- Lets air into a spray gun's cup as paint runs out, and keeps splashes in when the gun is swung or tipped.
- Fits the lid's centre. Datum: the mouth of a tapered well there, 12.8 mm in diameter, taper 1:8 over the first 8 mm of depth. The well's floor, 11 mm down at its edge, drains through a 1.8 mm hole into the cup.
- The well's rim, 16.2 mm across, is level with the datum. Round it the lid's top lies 1 mm below the datum, falling to 2.3 mm below at 25 mm radius.
- It is pulled out with gloved fingers for washing and must not fall out in use. The painter may turn it to point the vent away from the work.
- Paint and thinner on all sides.
- 8,000 a year, like the gun.

A push fit on the taper needs no thread to clog. The skirt matches the 1:8 taper and is drawn 0.06 mm larger, so it wedges over 6.5 mm of length yet can still be turned. I estimate about 30 N to pull it, to be tested. The head stays 1 mm above the lid, so the taper can go deeper as it wears.

The plug is hollow. Splashes through the lid's hole land in this room and drain back. Air enters by a side arm 5 mm thick that reaches 29 mm from the centre; paint would have to run its whole narrow bore to escape.

It is moulded in HDPE. The mould parts at the arm's middle, where the head is widest at 16 mm, and twelve small ribs taper both ways from there for grip. The arm's bore narrows from 3 to 2.4 mm so that a side core draws out.

CAD program (FreeCAD, mm):

```python
"""Vent plug. Z = 0 is the head's underside, 1 mm above the mouth of the lid's well; Z points up."""

import math

import FreeCAD as App
import Part
from FreeCAD import Vector

VENT_HEAD = 16
VENT_RIBS = 12
VENT_D, VENT_TAPER, VENT_GAP = 12.8, 1 / 8, 1  # the plug is pushed into a taper, and its head stays clear of the lid
VENT_ARM, VENT_BORE, VENT_ROOM = Vector(29, 0, 3.5), [(2.4, -26), (3, 0)], [(0, 5.3), (9.4, 5.3), (9.8, -7.5)]

skirt, middle = [(VENT_D + 0.06 + (z + VENT_GAP) * VENT_TAPER, z) for z in (VENT_ROOM[-1][1], 0)], VENT_ARM.z
rim = 6.8

# half section of the plug from (diameter, z) corners
section = [*skirt, (VENT_HEAD - 0.2, 0), (VENT_HEAD, middle), (VENT_HEAD - 0.2, rim), (0, 7.2), *VENT_ROOM]
profile = Part.makePolygon([Vector(d / 2, 0, z) for d, z in [*section, section[0]]])
plug = Part.Face(profile).revolve(Vector(0, 0, 0), Vector(0, 0, 1), 360)
rim_edges = [e for e in plug.Edges if all(abs(v.Z - rim) < 1e-4 for v in e.Vertexes)]
plug = plug.makeFillet(0.6, rim_edges)

# grip ribs, tapered up and down from the middle of the head
height = 2.7
rib_end = 0.9 - height * math.tan(math.radians(1))
for direction in (Vector(0, 0, 1), Vector(0, 0, -1)):
    ribs = []
    for i in range(VENT_RIBS):
        angle = 2 * math.pi * i / VENT_RIBS
        r = VENT_HEAD / 2 - 0.4
        foot = Vector(r * math.cos(angle), r * math.sin(angle), middle)
        ribs.append(Part.makeCone(0.9, rib_end, height, foot, direction))
    plug = plug.multiFuse(ribs)

# side arm and its tapered bore
arm = Part.makeCylinder(5 / 2, 24, VENT_ARM, Vector(-1, 0, 0))
(inner_d, inner_x), (mouth_d, mouth_x) = VENT_BORE
bore = Part.makeCone(
    inner_d / 2, mouth_d / 2, mouth_x - inner_x, VENT_ARM + Vector(inner_x, 0, 0), Vector(1, 0, 0)
)

result = plug.fuse(arm).cut(bore).removeSplitter()
Part.show(result)
```
